We need the end wall for the cow's feed trough; the same piece closes both ends, so 2,000 a year. One end is bolted to a sliding carriage on the gate. Zero is the middle of its four M8 bolts, which sit at 70 either way along the stall and 40 up and down.

The trough is 2 mm sheet, welded to your part. Its outside runs, as (toward the cow, up), through (-235, 280), (-235, -120), (-135, -200), (145, -200), (245, -60) and (245, 110). A 25 mm tube under her throat is centred at (230.5, 110). Between the bolted end and the carriage lies a stiff channel, 460 long and 138 high, welded on; it carries the 1 kN she can push with. Feed, saliva and washing all reach it.

The end wall follows the trough's outside, so the sheet's edge meets it all round for one continuous weld. It is a flat 4 mm plate of 304, laser cut. Twice the trough's thickness gives the bolts firm ground, while the channel behind takes the cow's push to the carriage.

The top edge is shaped for her head. It stays at 280 above the bolts' centre along the far wall, then falls to 122 at her side, so she can reach in without rubbing her neck. A 40 mm radius softens the change of slope. The corner by her throat has a radius of 14 and follows the 25 mm tube that ends there. The other corners are 4. The laser leaves both rims of the top edge square and sharp, where her jaw and neck can brush them. So they are rounded to 1.5 mm, from the far wall down round the corner by her throat, before the plate is welded. The last 5 mm at the far wall stay square for the sheet's edge. Below the corner by her throat her breast pushes against the trough, and the plate's outer rim is just as sharp. It is rounded to 1.5 mm too, down round the corner at (245, -60), and so is the outer rim of those 5 mm, but after welding: which face is the outer one differs between the two ends, and the inner rim must stay square for the 2 mm sheet.

Four 9 mm holes take the M8 bolts. They are in both ends, so one drawing serves, and at the free end they stay empty, about 160 mm above the trough's floor.

The model, in FreeCAD:

```python
"""Manger end."""

import math

import FreeCAD as App
import Part
from FreeCAD import Vector

CLEAR = {3: 3.4, 4: 4.5, 5: 5.5, 6: 6.6, 8: 9, 10: 11, 12: 13.5}  # ISO 273, medium
MANGER_END_T = 4
MANGER_RIM_R = 1.5  # her jaw and neck brush the top edge
MANGER_SECTION = [(-235, 280), (-235, -120), (-135, -200), (145, -200), (245, -60), (245, 110)]


def outline(x, corners):
    """A face along the stall through corners (y, z) or (y, z, radius)."""
    points = [Vector(x, c[0], c[1]) for c in corners]
    runs = []
    for i, c in enumerate(corners):
        p = points[i]
        if len(c) < 3:
            runs.append([p])
            continue
        r = c[2]
        a = (points[i - 1] - p).normalize()
        b = (points[(i + 1) % len(points)] - p).normalize()
        half = a.getAngle(b) / 2
        reach = r / math.tan(half)
        middle = p + (a + b).normalize() * (r / math.sin(half) - r)
        runs.append([p + a * reach, middle, p + b * reach])

    edges = []
    for i, run in enumerate(runs):
        if len(run) == 3:
            edges.append(Part.Arc(*run).toShape())
        edges.append(Part.LineSegment(run[-1], runs[(i + 1) % len(runs)][0]).toShape())
    return Part.Face(Part.Wire(edges))


def plate(x, corners, thickness):
    return outline(x, corners).extrude(Vector(thickness, 0, 0))


def rounded(corners, radius):
    return [(*c[:2], radius) for c in corners]


MANGER_HOLES = [(u, v) for u in (-70, 70) for v in (-40, 40)]
(WALL_Y, WALL_TOP), (BREAST_Y, THROAT_Z) = MANGER_SECTION[0], MANGER_SECTION[-1]
ROUND_START = WALL_Y + 5  # clear of the far wall's sheet

# The upper piece comes first: its rounds follow the smooth top edge and end at the piece's square corners
upper = plate(-MANGER_END_T, [(ROUND_START, WALL_TOP), (ROUND_START, THROAT_Z), (BREAST_Y, THROAT_Z), (BREAST_Y, THROAT_Z + 12, 14), (-100, WALL_TOP, 40)], MANGER_END_T)
rim = [e for e in upper.Edges if e.BoundBox.ZMin > WALL_TOP - 0.01 and e.BoundBox.YLength > 1]
upper = upper.makeFillet(MANGER_RIM_R, rim)

# The rest stays square for the trough's sheet; its outer rim on the cow's side is rounded after welding
lower = plate(-MANGER_END_T, rounded(MANGER_SECTION[:-1], 4) + [(BREAST_Y, THROAT_Z), (ROUND_START, THROAT_Z), (ROUND_START, WALL_TOP)], MANGER_END_T)
body = upper.fuse(lower).removeSplitter()

holes = [Part.makeCylinder(CLEAR[8] / 2, MANGER_END_T + 2, Vector(-MANGER_END_T - 1, y, z), Vector(1, 0, 0)) for y, z in MANGER_HOLES]

result = body.cut(holes)
Part.show(result)
```
